A camera stands on a folded bracket of 2 mm mild steel, which needs a base to fix it to the plate below. Datum: the middle of the lower edge of the bracket's web, on its rear face; y runs rearward.

- Two wings run back from the web at 72 degrees to it, splaying outward. Their inner faces are 73.1 mm apart at the web, and they end at about y = 58.
- The plate has three M5 threads at y = 38: one in the middle, the others 32.5 to each side. The user undoes them by hand.
- The camera must shift at least 0.5 mm every way, to centre the picture.
- A push may act 188 mm above the plate: 100 N forward, or 50 N from any other side. Forward, the bracket tips over the web's front edge, 40 mm from the screws; rearward, over its rear edge, 20 mm from them. Either way the screws hold with 470 N in all.
- Indoor use; hands touch it.
- Quantity: 300 a year.

Tipped rearward, the bracket pulls up on its base between the screws and the wings, so the base should be tied to the wings and not only to the web. I make it a flat trapezoid that fills the space between them and weld it on three sides. It is 2 mm DC01, like the bracket, which suits the weld.

It is 58 mm deep, 72.7 mm wide at the web and 110.4 at the rear, with sides at 72 degrees. That leaves 0.2 mm on each side to slip it in.

If the outer two screws take everything, each pulls with 235 N, 16 mm from a wing. Over the 51 mm of plate left beside the hole, that gives 235 x 16/34, about 110 MPa, which DC01 bears. Twice the push would bend it.

The three holes are 6.5 mm, so the camera can shift 0.75 mm every way. The corners are rounded to 3 mm and the edges tumbled, because hands reach in here. Bare DC01 would rust under them, so the foot is painted with the bracket after welding. With 0.1 mm of paint in the holes, 0.65 mm of shift is left.

The part in build123d (millimetres):

```python
"""Bracket foot. The origin is the brief's datum, but y runs forward here, so the foot lies at negative y."""

from math import radians, tan
from build123d import *

HEIGHT = 635
FOOT = 10
FIT = 0.4
TOP = FOOT + HEIGHT
CLEAR_M5 = 5.5
PLATE_T = 16
HEAD_Z = TOP + PLATE_T
BRACKET_T = 2
BRACKET_Y = 152
BRACKET_W = 76
BRACKET_FOOT = 60
WING_ANGLE = 72
THUMB_X = 32.5
THUMB_Y = 112
UP = (0, 0, 1)
RIGHT = (1, 0, 0)
FRONT = (0, 1, 0)
BOTH = (1, -1)
CUT = Mode.SUBTRACT


def at(x, y, z, normal=UP, along=None):
    """A place whose z axis is normal and whose x axis is along."""
    return Plane((x, y, z), x_dir=along or (FRONT if normal[0] else RIGHT), z_dir=normal).location


BRACKET_BASE = at(0, BRACKET_Y - BRACKET_T, HEAD_Z)
THUMB_SEATS = [at(s * THUMB_X, THUMB_Y, HEAD_Z + BRACKET_T) for s in BOTH]
PILLAR = at(0, THUMB_Y, HEAD_Z + BRACKET_T)


def holes(home, places, d, reach=6):
    """Round holes through the piece that stands at home."""
    with Locations(*[home.inverse() * place for place in places]):
        Cylinder(d / 2, 2 * reach, mode=CUT)


# Welded to the bracket's web and to both wings
depth, heel = BRACKET_FOOT - BRACKET_T, BRACKET_W - 2 * BRACKET_T * tan(radians(WING_ANGLE / 2)) - FIT
with BuildPart() as foot:
    with BuildSketch() as outline:
        Trapezoid(heel + 2 * depth / tan(radians(WING_ANGLE)), depth, WING_ANGLE, align=(Align.CENTER, Align.MAX))
        fillet(outline.vertices(), 3)
    extrude(amount=BRACKET_T)
    holes(BRACKET_BASE, THUMB_SEATS + [PILLAR], CLEAR_M5 + 1)  # play to centre the image

result = foot.part
```
